A water-jet pump sits in a bay that is open astern. Without a barrier round its nozzle, the pump would draw air from behind. Design that barrier.

Take the pump's axis as datum, and count lengths aft from the bulkhead that carries the pump. The bay's roof is 47 mm above it. The bay's sides are 47 mm off at the roof, with R15 corners, and spread by 1 degree each downward. The sides end 26 mm below the axis, and from 27 mm below it a grille closes the bay; it is a trough of 53 mm inner radius round the axis. The nozzle's outside tapers from 76.5 mm diameter at 183.5 mm aft to 72.8 mm at 195, where it ends; the jet leaves it 68 mm wide. Eight ribs on the nozzle end at 183.5 and can take the suction. A guard closes the stern; its back leans, from 203.9 mm at the foot to 209 mm at the roof.

The bay is a plastic moulding and varies by about half a millimetre. It must come out by hand for service. Always wet with sea water. 2,000 a year.

The gap has an awkward outline, and one side of it is a moulding that varies. A stiff plate would leave slits, so I fill the space with soft closed-cell sponge that presses on everything round it.

The outline follows bay and trough but stands 2 mm larger, which absorbs the half millimetre of scatter and still seals. A round foot alone would miss the two corners where the bay's sides meet the grille: they lie 55.3 mm from the axis, and the foot reaches only 55. So the sponge's sides run on down to 29 mm below the axis, and it stands 2 mm over there too.

The hole is 74 mm. A hole of 71 mm would stretch over the whole of the nozzle's 73 to 77 mm. But the sponge's last 8.5 mm stand behind the nozzle with nothing inside them, and there the squeeze can push the hole in by 2 mm all round. That would take 71 mm to 67: half a millimetre into the 68 mm jet. From 74 mm it leaves 70, and still 69 in a bay that is half a millimetre tight all round. In one that is as much too wide the hole would close to 71 mm, so the sponge still presses on the nozzle.

It is 20 mm thick. Ahead it rests on the nozzle's ribs; astern it has 0.4 mm to the guard at the foot and about 5 mm at the roof. Its squeeze and the guard keep it in, without glue or screws. It pulls out by hand.

The shape is the same through its thickness, so it is cut from sheet. At 20 mm a steel-rule die would leave the sponge's edges dished; a laser cuts it, with no tool to pay for.

The part in build123d (millimetres):

```python
"""Baffle. Sponge that shuts bay and trough round the nozzle, so that the pump draws no air from astern.

The pump's axis is z, which points aft; x points down. z = 0 is the fore face, on the nozzle's ribs, 183.5 aft of the bulkhead.
"""

import math
from build123d import *

SOLE_Z = 30  # height of the hull's flat underside beside the bay; JET_Z is the height of the pump's axis, from the same zero
INSERTS = {"M3": (3, 0.5, 7, 1, 5, 8.5), "M4": (4, 0.7, 8.5, 1, 6.5, 9),  # threaded inserts in the hull; here only the M4's head counts, 1 high, on which the grille stands
           "floor": (5, 0.8, 14, 2, 10, 10), "electrode": (5, 0.8, 14, 5, 10, 10),
           "vent": (8, 1.25, 10, 2.5, 10, 9), "key": (12, 0.75, 14, 0, 14, 11.5)}
INSERT_HEAD = INSERTS["M4"][3]
JET_Z = 56
BAY_HALF = 47
BAY_R = 15
NACELLE_R = 56
EXIT_D = 68
BAFFLE_T = 20
BAFFLE_SQUEEZE = 2
GRILLE_T = 3
TROUGH_R = NACELLE_R
DRAFT = 1
TROUGH_Z = JET_Z - SOLE_Z + INSERT_HEAD  # the jet's axis over the grille's flanges


def outline(corners, grow=0.0):
    """A face through corners (x, y, radius), grown all round."""
    with BuildSketch() as shape:
        with BuildLine():
            Polyline(*(c[:2] for c in corners), close=True)
        make_face()
        for x, y, radius in corners:
            if radius:
                fillet(shape.vertices().sort_by_distance((x, y, 0))[0], radius)
        if grow:
            offset(amount=grow)
    face = shape.face()
    return face if face.normal_at().Z > 0 else -face


def both_sides(points):
    return [*points, *((x, -y, *rest) for x, y, *rest in reversed(points) if y)]


def lean(height, angle=DRAFT):
    return height * math.tan(math.radians(angle))


half, trough = BAY_HALF + BAFFLE_SQUEEZE, TROUGH_R - GRILLE_T + BAFFLE_SQUEEZE
foot = half + lean(half + TROUGH_Z)
with BuildPart() as baffle:
    with BuildSketch():
        Circle(trough)
        with Locations((TROUGH_Z + BAFFLE_SQUEEZE - half, 0)):  # the sides run on past the grille's flanges, to fill the corners there
            Rectangle(2 * half, 2 * trough)
        add(outline(both_sides([(-half, half, BAY_R + BAFFLE_SQUEEZE), (TROUGH_Z, foot, 0), (2 * trough, foot, 0)])), mode=Mode.INTERSECT)
        Circle(EXIT_D / 2 + BAFFLE_SQUEEZE + 1, mode=Mode.SUBTRACT)  # squeezed behind the nozzle, it stays 1 clear of the jet
    extrude(amount=BAFFLE_T)

result = baffle.part
```
